The video aerial stands on the tail of a racing quadcopter, screwed to a socket in the top plate. This guard sits just above that plate and backs the aerial up when it is knocked. Datum: craft centre, x across, y aft, in mm.

- It rests on three spacers, 6 across and 3 high, with M3 screws at (±16.25, 78.6) and (0, 54.6).
- The aerial's axis is at (0, 70). Its nut is 8 across flats, 9.24 across corners, and must pass through and turn.
- Propeller tips come to x ±22.5 at y 68.6.
- Light, for outdoor use.
- 3,000 a year.

To back the aerial up, the plate must surround its nut closely without binding. A 10 mm hole leaves 0.4 mm round the nut's corners. A knock from the side then meets this plate's edge after a slight tilt, 3 mm above the socket's own seat.

Three screws suggest a triangle, so the outline runs from a 4.1 mm radius round the front screw out to the two rear ones. There it is 40 mm wide overall, at least 2.5 mm clear of the propellers. The sides are curved, with a small hollow on each side of the front screw.

I rout it from 1.5 mm phenolic laminate, which is light and doesn't conduct beside the aerial. Three ovals, 7.2 x 3.4 mm, take out a little more weight round the hole. The screw holes are 3.2 mm.

CAD program (build123d, mm):

```python
"""Antenna plate."""

import math
from build123d import *

THIN_T = 1.5  # the laminate's thickness
M3_CLEAR = 3.2
STANDOFF_X = 16.25
TAIL_Y = 78.6
BODY_HALF = 20
CORNER_R = BODY_HALF - STANDOFF_X
ANTENNA_Y, ANTENNA_HOLE_D = 70, 10  # an SMA nut, 8 across flats and 9.24 across corners, passes and turns in it
ANTENNA_SCREW_Y, ANTENNA_TIP_R = 54.6, 4.1
ANTENNA_NECK, ANTENNA_FLANK = (9.8, 51.3, -6), (-17, 86.5, 37.8)
ANTENNA_TAIL_TIP, ANTENNA_TAIL_R = 85, 15
OVAL_L, OVAL_W, OVAL_END_R = 7.2, 3.4, 1.1
OVAL_SIDE, OVAL_SIDE_ANGLE, OVAL_REAR_Y = (6.3, 63.5), 35, 80


def pair(x, y):
    return [(x, y), (-x, y)]


def mirrored(points):
    """The other side of a half outline, in the order that carries on round it."""
    return [(-x, y, radius) for x, y, radius in reversed(points) if x]


ANTENNA_SCREWS = pair(STANDOFF_X, TAIL_Y) + [(0, ANTENNA_SCREW_Y)]


def wrapped(circles):
    """An outline of arcs and their common tangents, anticlockwise round circles (x, y, radius). A negative radius is a hollow."""
    tangents = []
    for (x0, y0, r0), (x1, y1, r1) in zip(circles, circles[1:] + circles[:1]):
        heading = math.atan2(y1 - y0, x1 - x0) - math.asin((r1 - r0) / math.hypot(x1 - x0, y1 - y0))
        out = Vector(math.sin(heading), -math.cos(heading))
        tangents.append((Vector(x0, y0) + out * r0, Vector(x1, y1) + out * r1))
    with BuildSketch() as face:
        with BuildLine():
            for (start, end), (onward, _) in zip(tangents, tangents[1:] + tangents[:1]):
                Line(start, end)
                TangentArc(end, onward, tangent=end - start)
        make_face()
    return face.sketch


def oval():
    """A four-arc oval along x."""
    end = OVAL_L / 2 - OVAL_END_R
    rise = OVAL_W / 2 - OVAL_END_R
    drop = (end**2 - rise**2) / (2 * rise)
    joint = Vector(end, 0) + Vector(end, drop).normalized() * OVAL_END_R
    x, y = joint.X, joint.Y
    with BuildSketch() as face:
        with BuildLine():
            ThreePointArc((x, -y), (OVAL_L / 2, 0), (x, y))
            ThreePointArc((x, y), (0, OVAL_W / 2), (-x, y))
            ThreePointArc((-x, y), (-OVAL_L / 2, 0), (-x, -y))
            ThreePointArc((-x, -y), (0, -OVAL_W / 2), (x, -y))
        make_face()
    return face.sketch


side = [
    (0, ANTENNA_SCREW_Y, ANTENNA_TIP_R),
    ANTENNA_NECK,
    ANTENNA_FLANK,
    (STANDOFF_X, TAIL_Y, CORNER_R),
    (0, ANTENNA_TAIL_TIP - ANTENNA_TAIL_R, ANTENNA_TAIL_R),
]
x, y = OVAL_SIDE
with BuildPart() as plate:
    extrude(wrapped(side + mirrored(side)), amount=THIN_T)
    for spot, angle in ((x, y), OVAL_SIDE_ANGLE), ((-x, y), -OVAL_SIDE_ANGLE), ((0, OVAL_REAR_Y), 90):
        extrude(Location(spot, angle) * oval(), amount=THIN_T, mode=Mode.SUBTRACT)
    with Locations((0, ANTENNA_Y)):
        Hole(ANTENNA_HOLE_D / 2)
    with Locations(*ANTENNA_SCREWS):
        Hole(M3_CLEAR / 2)

result = plate.part
```
